A guard door beside a working robot needs a clear pane. The door's aluminium frame leaves an opening 600 mm wide and 1,830 mm high. All round it runs a slot 8 mm wide and 10 mm deep, which must hold the pane without rattle; a rubber strip may share the slot. No screws through the pane, please, since it has to be replaced quickly.

Somebody will lean on the middle with up to 300 N, and the pane must stay in its slot. A thrown bolt or bit must not shatter it. The hall can warm by 20 °C between a winter morning and a summer afternoon. We build 40 doors a year.

A thrown bit rules out glass and acrylic, which can shatter, so the pane is polycarbonate. It is 6 mm thick, which leaves 2 mm of the slot's width for a rubber strip that stops the rattle.

The pane measures 616 by 1,846 mm, so it laps 8 mm into the 10 mm slot on every side. The load at the middle tests that lap. By plate theory 300 N bends the pane about 38 mm at most, which draws each long edge in by some 3 mm and leaves 5 mm held.

The other 2 mm of depth hold rubber and take the heat. Polycarbonate grows about 0.043 mm more per metre and degree than the frame, so 20 °C add 1.6 mm over the height, 0.8 mm at each end.

It is routed from sheet, which leaves a clean edge and needs no tool of its own. The corners have a 3 mm radius, so they slide into the frame without cutting the rubber.

The part in CadQuery (millimetres):

```python
"""Side door pane."""

import cadquery as cq

PROFILE_SIDE = 40
PANE, PANE_LAP = 6, 8
DOOR_SIDE_WIDTH, DOOR_HEIGHT = 680, 1910


def glazing(width, height):
    """The size of a pane in a frame of this size."""
    return width - 2 * (PROFILE_SIDE - PANE_LAP), height - 2 * (PROFILE_SIDE - PANE_LAP)


def make_side_door_pane():
    width, height = glazing(DOOR_SIDE_WIDTH, DOOR_HEIGHT)
    return (
        cq.Workplane("XY")
        .rect(width, height)
        .extrude(PANE)
        .edges("|Z")
        .fillet(3)
    )


result = make_side_door_pane()
```
